Two brass brush holders pick up 500 A from a ring on a positioner's tail shaft. They are live; the column boss behind which they stand is earthed. Design the mount between them.

Datum: the boss's rear face, on the axis. The boss is 233.6 mm across and 35 mm thick, with a 125 mm bore whose rear half is free. The ring's front face is 23 mm behind the datum and can come 1.5 mm closer. The holders stand above and below the axis, from 43 mm radius outward, up to 52 mm to one side of the vertical centreline. Each has a key 23.95 mm wide and 2 mm high on that line, and two M6 threads at 76 mm height, 22 mm either side.

One more duty: the shaft, 59.97 mm, runs in a swivelling bearing 68 mm in front of the datum. With the work frame off it must not droop by more than half a degree. 150 a year.

A disc of phenolic laminate does the insulating, the centring and the propping. It is 190 mm across and 20 mm thick, which leaves 1.5 mm to the ring at its closest. A 124.9 mm spigot, 10 mm long, centres it in the boss.

The bore is 61.2 mm. In work the shaft runs free with 0.6 mm all round; with the frame off it comes to rest near the bore's far end, 85 mm from the bearing's middle, at 0.6/85, or 0.4 degrees.

One slot, 24 mm wide and 2.5 mm deep, runs right across and squares both holders to the axis. Their M6 screws come from the boss's side, and their heads are live, so they sit in counterbores 11 mm deep, well below the surface. The disc's own four M8 screws are earthed. They stand at ±80 and ±30 mm, about 20 mm clear of the holders.

It is turned, drilled in a jig, then slotted on the mill.

The part in CadQuery (millimetres):

```python
"""Brush carrier. Lies on the boss's back, at z = 0; the holders' screws are sunk well clear of it."""

import cadquery as cq

CLEAR = {4: 4.5, 5: 5.5, 6: 6.6, 8: 9, 10: 11, 12: 13.5, 16: 17.5}
BOSS_PLAY = 0.1
TAIL_BOSS_BORE, TAIL_PILOT_L = 125, 10  # centres the bearing from the front and the brushes from behind
CARRIER_D, CARRIER_T, CARRIER_BORE = 190, 20, 61.2  # with the frame off, the bore keeps the spindle level within 0.4 degrees
CARRIER_SCREWS = [(80, -30), (80, 30)]
CARRIER_COUNTERBORE = (13.5, 11)
TENON_W = 24
TENON_SLOT_DEPTH = 2.5
HOLDER_SCREWS = [(76, -22), (76, 22)]
CARRIER_HOLES = [(s * x, y) for s in (-1, 1) for x, y in CARRIER_SCREWS]
HOLDER_HOLES = [(s * x, y) for s in (-1, 1) for x, y in HOLDER_SCREWS]  # x runs along the tenon slot
TAIL_PILOT = TAIL_BOSS_BORE - BOSS_PLAY

back = cq.Workplane("XY")
top = cq.Workplane("XY", origin=(0, 0, CARRIER_T))
underside = cq.Workplane("YX")  # faces down, for holes that enter from below

# disc, spigot and bore
carrier = (
    cq.Workplane("XY")
    .circle(CARRIER_D / 2)
    .extrude(CARRIER_T)
    .faces(">Z")
    .edges()
    .chamfer(1)
    .copyWorkplane(back)
    .circle(TAIL_PILOT / 2)
    .extrude(-TAIL_PILOT_L)
    .copyWorkplane(top)
    .pushPoints([(0, 0)])
    .hole(CARRIER_BORE)
    .faces("<Z")
    .edges()
    .chamfer(1)
)

# tenon slot, open at both ends
carrier = carrier.copyWorkplane(top).rect(TENON_W, 2 * CARRIER_D).cutBlind(-TENON_SLOT_DEPTH)

# screw holes
carrier = (
    carrier.copyWorkplane(top)
    .pushPoints(CARRIER_HOLES)
    .hole(CLEAR[8], CARRIER_T)
    .copyWorkplane(underside)
    .pushPoints(HOLDER_HOLES)
    .cboreHole(CLEAR[6], *CARRIER_COUNTERBORE, depth=CARRIER_T)
)

result = carrier
```
